At the air end of a furnace's rotating power feedthrough, this part closes the seal of the live pole and keeps its terminal off earthed metal, at no more than 585 V and 35 kHz. From the centre of the shaft's end face, the live pole, 12 mm thick, stands at x = 14 mm in an insulating sleeve whose 18.9 mm head projects 3 mm and has an O-ring in its open end; an earthed copper conductor 50 mm across lies flush with the face, has M4 threads at x = 1, y = ±17 mm, and rises 6 mm beyond x = -5 mm. The live terminal's flat underside lies 6 mm above the face from x = 6 to 22 mm and y = -32 to 7 mm; at the same height and over the same x, a leg of the earthed terminal begins at y = 12 mm. The earthed hub round the 60 mm shaft stands 2 mm above the face, the shaft's bore opens to 52 mm at its mouth, and one part goes into each of 40 furnaces a year.

The part is a lid for an O-ring and an insulator at once. PEEK serves both: it insulates, keeps its shape beside warm copper and mills cleanly. At 40 a year I mill it from plate instead of paying for a mould.

It fills the 6 mm between the shaft's face and the live terminal. Past the plate's rim the terminal overhangs the hub, with 6 - 2 = 4 mm of air between them, which is ample for 585 V. A recess of 19 mm, 3 mm deep, fits over the sleeve's head and shuts the ring's room. The 3 mm left above it is bored 12.1 mm for the pole.

The outline is a 54 mm round, so on the live side it covers the 52 mm mouth of the shaft's bore with 1 mm to spare. One side is cut flat at x = -4.7 mm, 0.3 mm clear of the raised earthed copper. From there to the terminal's edge the surface path is 6 + 4.7 = 10.7 mm.

Across a plain top, the path to the earthed terminal's leg would be only 12 - 7 = 5 mm. In light dirt PEEK needs about 10 mm per kV (IEC 60664-1, material group III, pollution degree 2), so 5.9 mm at 585 V, and a plain top would miss that by 0.9 mm. So the top has a groove 2 mm wide and 1 mm deep along y = 9.5 mm, from x = 3 mm out to the rim on the live side, which lengthens the path to 5 + 2 × 1 = 7 mm. That leaves the 6 mm down the plate's rim to the shaft's face as the shortest path, which is just enough.

Two 4.5 mm holes take the M4 screws, which must be of polyamide. Their 7 mm heads reach x = 4.5 mm, and one lies beside the live terminal, 6 - 4.5 = 1.5 mm away; a steel screw would bring earth that close.

CAD program (OpenSCAD, mm):

```openscad
// Seal plate. Caps the insulator's head, and shuts the room of its inner ring.

$fn = 96;
eps = 0.01;

SIDES = [-1, 1];
CLEAR_4 = 4.5;
BRAZE_PLAY = 0.1;
ROTOR_D = 60;
ROTOR_END = 236;
ROTOR_SEAT = 50;
OUTER_LAND = -5;
INSULATOR_HEAD = 19;
INSULATOR_END = 239;
POLE_D = 12;
POLE_Y = 14;
TERMINAL_S = 242;
GROOVE_X = 3;  // its inner end; it runs out at the rim
GROOVE_Y = 9.5;  // midway between the live terminal and the earthed one's leg
GROOVE_W = 2;
GROOVE_DEPTH = 1;

SEAL_PLATE_SCREWS = [for (k = SIDES) [1, k * 17]];
POLE_BORE = POLE_D + BRAZE_PLAY;

t = TERMINAL_S - ROTOR_END;


module block(xs, ys, zs) {
    translate([xs[0], ys[0], zs[0]])
        cube([xs[1] - xs[0], ys[1] - ys[0], zs[1] - zs[0]]);
}

module boss(d, z0, z1, points = [[0, 0]]) {
    for (p = points)
        translate([p[0], p[1], z0])
            cylinder(d = d, h = z1 - z0);
}


difference() {
    boss(ROTOR_SEAT + 4, 0, t);
    block([-ROTOR_D, OUTER_LAND + 0.3], [-ROTOR_D, ROTOR_D], [-eps, t + eps]);
    boss(POLE_BORE, -eps, t + eps, [[POLE_Y, 0]]);
    boss(INSULATOR_HEAD, -eps, INSULATOR_END - ROTOR_END, [[POLE_Y, 0]]);
    boss(CLEAR_4, -eps, t + eps, SEAL_PLATE_SCREWS);
    // lengthens the surface path from the live terminal to earth
    block([GROOVE_X, ROTOR_D], [GROOVE_Y - GROOVE_W / 2, GROOVE_Y + GROOVE_W / 2], [t - GROOVE_DEPTH, t + eps]);
}
```
